Job: carry motion between two gears in a robot's wrist that stand too far apart to mesh. Both are module 1.25 with shift +0.3: a 14-tooth pinion 40.75 from your axis and an 84-tooth wheel 84.5 from it, almost opposite each other. Measure outward from the wrist's middle plane. The wheel's teeth run from 60 to 70, the housing wall ends at 57 and the cover starts at 72.8. Your gear turns on a fixed pin through one ball bearing, 25 x 42 x 9, from 60 to 69; the pin has a 34 mm collar up to 59. The gear must not wander along the pin. Each mesh carries up to 1.7 kN, in either direction, in oil. 6,000 a year, two in each robot.

Both centre distances suit 51 teeth with a shift of -0.2. The mates stand almost opposite, so their tooth forces add up to 3.4 kN on the bearing. That is within its static rating of about 4.3 kN.

The outer ring turns under this load and would creep in a loose bore, so the bore is ground to 41.98, an N6 fit. The ring stands between a shoulder with a 38 mm opening and a snap ring in a groove, and the gear can't walk toward the cover.

The groove needs metal beyond the teeth. A 48 mm hub therefore runs out to 71.6, 1.2 short of the cover. On the other side it starts at 59, clear of the housing and the pin's collar. Between bore and tooth root 9 mm of rim remains.

Every tooth is bent both ways in each turn, which is hard on its root. So it is 16MnCr5, turned, hobbed and hardened at the teeth.

CAD program (CadQuery, mm):

```python
"""Idler."""

import math
import cadquery as cq


class Gear:
    """thinned: this gear's share of the play in its mesh."""

    def __init__(self, module, teeth, shift, start, end, thinned=0.01):
        self.module = module
        self.teeth = teeth
        self.shift = shift
        self.start = start
        self.end = end
        self.thinned = thinned


class SnapRing:
    """As it lies in its groove: the diameters of the groove's floor and of the ring's free edge."""

    def __init__(self, floor, edge, thick, gap):
        self.floor = floor
        self.edge = edge
        self.thick = thick
        self.gap = gap

    def groove(self, start):
        """As (diameter, end)."""
        return self.floor, start + self.thick + 0.1


LEAD_IN = 0.3
TOP_LEAD_IN = 0.48
IDLER_TEETH = Gear(1.25, 51, -0.2, 60, 70)
IDLER_RING = SnapRing(43.2, 38.6, 1.5, 8)
IDLER_RACE = (60, 69)
IDLER_HUB = 48
IDLER_START = 59
IDLER_END = 71.6
IDLER_BORE = 42 - 0.02  # N6, for an outer ring that turns under its load
IDLER_RIM = 65.75
IDLER_SHOULDER = 38


def half_gap(gear, radius):
    """Half the angle of the gap between two 20 degree involute teeth at a radius, in radians."""
    pressure = math.radians(20)
    roll = math.acos(min(gear.module * gear.teeth / 2 * math.cos(pressure) / radius, 1))
    tooth = (math.pi / 2 + 2 * gear.shift * math.tan(pressure) - gear.thinned / gear.module) / gear.teeth
    return math.pi / gear.teeth - tooth - (math.tan(pressure) - pressure) + (math.tan(roll) - roll)


def tooth_gaps(gear):
    """The metal that the hob takes away; a gap lies on +X. The flanks are hobbed to size and run in, for want of a gear grinder."""
    m, pitch = gear.module, gear.module * (gear.teeth / 2 + gear.shift)
    radii = (pitch - 0.9 * m, pitch, pitch + 1.05 * m)
    flank = [(r, half_gap(gear, r)) for r in radii]
    root = (pitch - 1.25 * m, min(0.62 * flank[0][1], 0.36 * m / pitch))
    down, up = [[(r * math.cos(a), way * r * math.sin(a)) for r, a in (root, *flank)] for way in (-1, 1)]
    gap = (
        cq.Workplane("XY", origin=(0, 0, gear.start))
        .moveTo(*down[3])
        .threePointArc(down[2], down[1])
        .lineTo(*down[0])
        .lineTo(*up[0])
        .lineTo(*up[1])
        .threePointArc(up[2], up[3])
        .close()
        .extrude(gear.end - gear.start)
        .val()
    )
    return cq.Workplane("XY").polarArray(0, 0, 360, gear.teeth).eachpoint(lambda place: gap.moved(place))


hub, rim = IDLER_HUB / 2, IDLER_RIM / 2
shoulder, bore = IDLER_SHOULDER / 2, IDLER_BORE / 2
race_start, race_end = IDLER_RACE
groove_diameter, groove_end = IDLER_RING.groove(race_end)
groove = groove_diameter / 2

# The (radius, height) outline of the turned piece, with its lead-ins
outline = [
    (shoulder + LEAD_IN, IDLER_START),
    (hub - LEAD_IN, IDLER_START),
    (hub, IDLER_START + LEAD_IN),
    (hub, IDLER_TEETH.start),
    (rim, IDLER_TEETH.start),
    (rim, IDLER_TEETH.end),
    (hub, IDLER_TEETH.end),
    (hub, IDLER_END - TOP_LEAD_IN),
    (hub - TOP_LEAD_IN, IDLER_END),
    (bore + LEAD_IN, IDLER_END),
    (bore, IDLER_END - LEAD_IN),
    (bore, groove_end),
    (groove, groove_end),
    (groove, race_end),
    (bore, race_end),
    (bore, race_start),
    (shoulder + LEAD_IN, race_start),
    (shoulder, race_start - LEAD_IN),
    (shoulder, IDLER_START + LEAD_IN),
]

result = (
    cq.Workplane("XZ")
    .polyline(outline)
    .close()
    .revolve(360, (0, 0, 0), (0, 1, 0))
    .cut(tooth_gaps(IDLER_TEETH))
)
```
